Lower half of a hand-held controller that also plugs on to a robot. Datum: middle of the underside, x to the rear, z up.

- Upper shell: meets at z = 7.2, outline 48.2 x 24.6 with R3 corners. Its four hooks hang at x = -9.4 and 6.2, backs at |y| = 10.6, with 0.4 barbs at z = 2.6.
- Circuit board: underside at z = 8.1, 18.2 wide (20.6 ahead of x = -11.6); a key is pressed above (10.6, 0).
- Header socket: 9.8 x 20.4 x 2.5, mouth at x = -22.85, axis at z = 2.45; eight pins enter from the front.
- Grove socket: 10.4 wide, z = 2.7 to 8.1, mouth at x = 24.5. Ears 3 long, 0.8 wide and 3.3 high at x = 21. Pull: 20 N.
- Pouch cell: 26.5 x 15 x 3, from x = -11.75. Its last 4.5 is 2.7 thick, from z = 1.35, with the end's edges rounded 0.5.
- Side keys: 4.5 x 6, centres at z = 8.1, x = 14.5 (-y) and -4 (+y).
- Robot: carries the underside from x = -5.3 to 3.3 at |y| = 10.6 to 12.2, with up to 47 N at the rear end. Its switch reaches z = 1 behind x = 20.
- 5,000 a year, indoors.

This shell locates two sockets, a cell and a board that all drop in from above, so every seat opens upward. Polycarbonate is tough enough for thin walls and catches, and moulding forms all the seats in one shot.

Walls and floor are 1.2 mm. The underside steps up 2.2 mm at the rear, which leaves 1.2 mm over the robot's switch. The header socket sits between 0.5 mm lips in the front wall and a rib behind it; they take the pull and push of plugging, and the rib also shields the pouch cell.

Two nests hold the Grove socket's ears. If they took the whole pull, each would carry 10 N on about 0.5 x 2.2 mm, or 9 MPa.

Six posts bear the board, the middle pair in line with the pressed key. The catches are formed through the floor, with roofs sloping at 40 degrees so that the hooks can let go. Four pry notches start the opening. A 0.6 mm sill thickens the wall round the root of the key notch at x = -4.

The part in CadQuery (millimetres):

```python
"""Bottom shell."""

import math
import cadquery as cq

SIDES = (-1, 1)
DRAFT = 1
SHUT_OFF = 3  # the lean of an opening's sides where the mould's halves shut on each other
STICK_L = 48.2
STICK_W = 24.6
STICK_R = 3
SEAM = 7.2
WALL = 1.2
FLOOR = 1.2
INSIDE_R = 0.4
STEP_X, STEP_H = 15, 2.2
KEY_W, KEY_H, KEY_R, KEY_Z, KEY_PLAY = 4.5, 6, 0.4, 8.1, 0.2
KEY_NOTCH = KEY_W + 0.6  # at the seam; it narrows toward both ends of the key
KEYS = [(14.5, -1), (-4, 1)]  # x and side
SILL_L, SILL_T, SILL_TOP = 7, 0.6, 5.6  # inside the wall, round the root of the right key's notch
PRY_X, PRY_L, PRY_H, PRY_DEPTH = (-16.4, 3.8), 3.8, 0.8, 0.7
HOOK_X = (-9.4, 6.2)
HOOK_W = 3
HOOK_CATCH = 2.6
BARB = 0.4
CATCH_PLAY = 0.05
CATCH_SLOPE = math.tan(math.radians(40))  # a hook lets go at about 13 N, so that the shells part at the pry notches
HOOK_Y = STICK_W / 2 - WALL - 0.5  # the back of a hook's arm
POST_X, POST_Y, POST_D = (-10.8, 10.6, 19.8), 8.4, 1.4  # under the board; the middle pair bears the key that is pressed above it
MAIN_Z = 8.1
GROVE_W = 10.4
GROVE_L = 6.8
GROVE_X = 24.5
GROVE_EAR = 0.8
EAR_X, EAR_L, EAR_H, EAR_NOTCH = -3.5, 3, 3.3, 0.5  # the socket's ears, from its mouth, and the notches in the wall before them
NEST_WALL, NEST_TOP, NEST_PLAY = 1.2, 7, 0.1  # round each ear
NEST_W = GROVE_W + 2 * (GROVE_EAR + NEST_PLAY)
PLUG_X, PLUG_L, PLUG_W, PLUG_H = -22.85, 9.8, 20.4, 2.5  # socket for the 0.1 inch header
PLUG_PLAY, PLUG_LIP, BACKSTOP_T, BACKSTOP_H = 0.05, 0.5, 1.2, 3.6  # it lies between the wall's lips and a rib, which also shields the pouch cell
PLUG_Z = FLOOR + PLUG_H / 2


def notch(plane, middle, width, rim, end, r=0, draft=DRAFT):
    """A drafted notch in a shell's wall, from its rim to the height end."""
    half = width / 2
    narrow = half - abs(end - rim) * math.tan(math.radians(draft))
    points = [(middle - half, rim), (middle + half, rim), (middle + narrow, end), (middle - narrow, end)]
    sketch = cq.Sketch().polygon([*points, points[0]])
    if r:
        sketch = sketch.vertices("<Y" if end < rim else ">Y").fillet(r).reset()
    return plane.placeSketch(sketch)


def flared_box(plane, length, width, depth, draft):
    """A box that widens from the plane to its far end."""
    spread = 2 * abs(depth) * math.tan(math.radians(draft))
    return plane.rect(length, width).workplane(offset=depth).rect(length + spread, width + spread).loft(ruled=True)


def shell_plan(inset):
    plan = cq.Sketch().rect(STICK_L - 2 * inset, STICK_W - 2 * inset).vertices().fillet(STICK_R - inset).reset()
    return cq.Workplane("XY", origin=(0, 0, SEAM)).placeSketch(plan)


def side_wall(side):
    """The plane through the middle of a long wall, with x along the controller and y up."""
    return cq.Workplane("XZ", origin=(0, side * (STICK_W - WALL) / 2, 0))


def rim_notch(plane, middle, width, end, r=0):
    """An opening in a shell's rim, of that width at the seam."""
    return notch(plane, middle, width, SEAM, end, r, SHUT_OFF)


def step(lift):
    """The rise of the underside over the robot's switch."""
    start = STEP_X - lift * math.tan(math.radians(22.5))
    return (
        cq.Workplane("XZ")
        .polyline([(start - 1, lift - 1), (STICK_L, lift - 1), (STICK_L, lift + STEP_H), (start + STEP_H, lift + STEP_H)])
        .close()
        .extrude(STICK_W, both=True)
    )


def lower_rim(body, floor):
    """The edges round a stepped underside."""
    return body.edges().filter(
        lambda e: e.BoundingBox().zmax < floor + STEP_H + 0.1
        and (abs(e.Center().y) > 1 or abs(e.Center().x) > STICK_L / 2 - 2)
    )


def bottom_form():
    form = shell_plan(0).extrude(-SEAM, taper=DRAFT).cut(step(0))
    return lower_rim(form, 0).fillet(0.6)


def bottom_notches():
    """For the side keys, the Grove socket, its ears and a prying blade; each with its depth to both sides of its plane."""
    return [
        *[(rim_notch(side_wall(side), x, KEY_NOTCH, KEY_Z - KEY_H / 2 - KEY_PLAY, KEY_R), WALL) for x, side in KEYS],
        (rim_notch(cq.Workplane("YZ", origin=(GROVE_X - GROVE_L / 2 - 0.2, 0, 0)), 0, GROVE_W + 0.7, STEP_H), GROVE_L / 2),
        (rim_notch(cq.Workplane("YZ", origin=(STICK_L / 2, 0, 0)), 0, NEST_W + 0.2, KEY_Z - 3.6), EAR_NOTCH),
        *[
            (rim_notch(cq.Workplane("XZ", origin=(0, side * STICK_W / 2, 0)), x, PRY_L, SEAM - PRY_H), PRY_DEPTH)
            for side in SIDES
            for x in PRY_X
        ],
    ]


def catches():
    """The room under each catch, which widens down through the floor; its sloping roof holds the barb."""
    roof = [(y, HOOK_CATCH + CATCH_PLAY + (BARB - y) * CATCH_SLOPE) for y in (0.5, 0)]
    top = roof[-1][1]
    section = [(-0.7, 0), (0.5, 0), *roof, (top * math.tan(math.radians(SHUT_OFF)) - 0.7, top)]
    pockets = cq.Workplane("XY")
    for x in HOOK_X:
        pockets = pockets.add(
            notch(cq.Workplane("XZ"), x, HOOK_W + 0.4, 0, top, draft=SHUT_OFF).extrude(STICK_W / 2, both=True)
        )
    pockets = pockets.combine()
    sections = cq.Workplane("YZ")
    for side in SIDES:
        sections = sections.polyline([(side * (HOOK_Y + y), z) for y, z in section]).close()
    return pockets.intersect(sections.extrude(STICK_L / 2, both=True))


def plug_window(depth):
    """The header's pins pass through it; its lips keep the socket in."""
    plane = cq.Workplane("YZ", origin=(PLUG_X + 1, 0, PLUG_Z))
    return flared_box(plane, PLUG_W - 2 * PLUG_LIP, PLUG_H - 2 * PLUG_LIP, -depth, DRAFT)


room = shell_plan(WALL).extrude(FLOOR - SEAM, taper=DRAFT).cut(step(FLOOR))
room = lower_rim(room, FLOOR).fillet(INSIDE_R)
shell = bottom_form().cut(room)

# a sill makes up for the right key's notch, where a thumb bends the shell most
x, side = KEYS[1]
shell = shell.union(
    cq.Workplane("XY", origin=(x, side * (STICK_W / 2 - WALL), FLOOR))
    .slot2D(SILL_L, 2 * SILL_T)
    .extrude(SILL_TOP - FLOOR, taper=DRAFT)
)

# the Grove socket's ears drop into two nests, which back up its solder tabs
ears_x = GROVE_X + EAR_X
shell = shell.union(
    cq.Workplane("XY", origin=(ears_x, 0, FLOOR + STEP_H))
    .rect(EAR_L + 2 * (NEST_PLAY + NEST_WALL), NEST_W + 2 * NEST_WALL)
    .extrude(NEST_TOP - FLOOR - STEP_H, taper=DRAFT)
)
ears_plane = cq.Workplane("XY", origin=(ears_x, 0, MAIN_Z - EAR_H - NEST_PLAY))
shell = shell.cut(flared_box(ears_plane, EAR_L + 2 * NEST_PLAY, NEST_W, EAR_H, 2 * DRAFT))

for outline, depth in bottom_notches():
    shell = shell.cut(outline.extrude(depth, both=True))

# the header socket drops in between the front wall and a rib, which take the pull and the push of plugging
plug_plane = cq.Workplane("XY", origin=(PLUG_X + PLUG_L / 2, 0, FLOOR))
shell = shell.cut(flared_box(plug_plane, PLUG_L + 2 * PLUG_PLAY, PLUG_W + 4 * PLUG_PLAY, SEAM, 0.6))
backstop = (
    cq.Workplane("XY", origin=(PLUG_X + PLUG_L + PLUG_PLAY + BACKSTOP_T / 2, 0, FLOOR))
    .rect(BACKSTOP_T, PLUG_W - 2 * PLUG_LIP)
    .extrude(BACKSTOP_H, taper=DRAFT)
    .edges(">Z")
    .edges("<X")
    .chamfer(0.3)
)
shell = shell.union(backstop)

for side in SIDES:
    catch = [(HOOK_Y + 0.04, HOOK_CATCH - 0.2), (HOOK_Y + 0.7, HOOK_CATCH - 0.2), (HOOK_Y + 0.7, SEAM - 1.2), (HOOK_Y + 0.07, HOOK_CATCH + 1.4)]
    for x in HOOK_X:
        shell = shell.union(
            cq.Workplane("YZ", origin=(x, 0, 0))
            .polyline([(side * y, z) for y, z in catch])
            .close()
            .extrude(HOOK_W / 2, both=True)
        )
    for x in POST_X:
        floor = FLOOR + STEP_H * (x > STEP_X)
        post = cq.Solid.makeCone(POST_D / 2, POST_D / 2 - 0.1, MAIN_Z - floor, cq.Vector(x, side * POST_Y, floor))
        shell = shell.union(cq.Workplane(obj=post))

shell = shell.cut(plug_window(2 * PLUG_H)).cut(catches())

result = shell
```
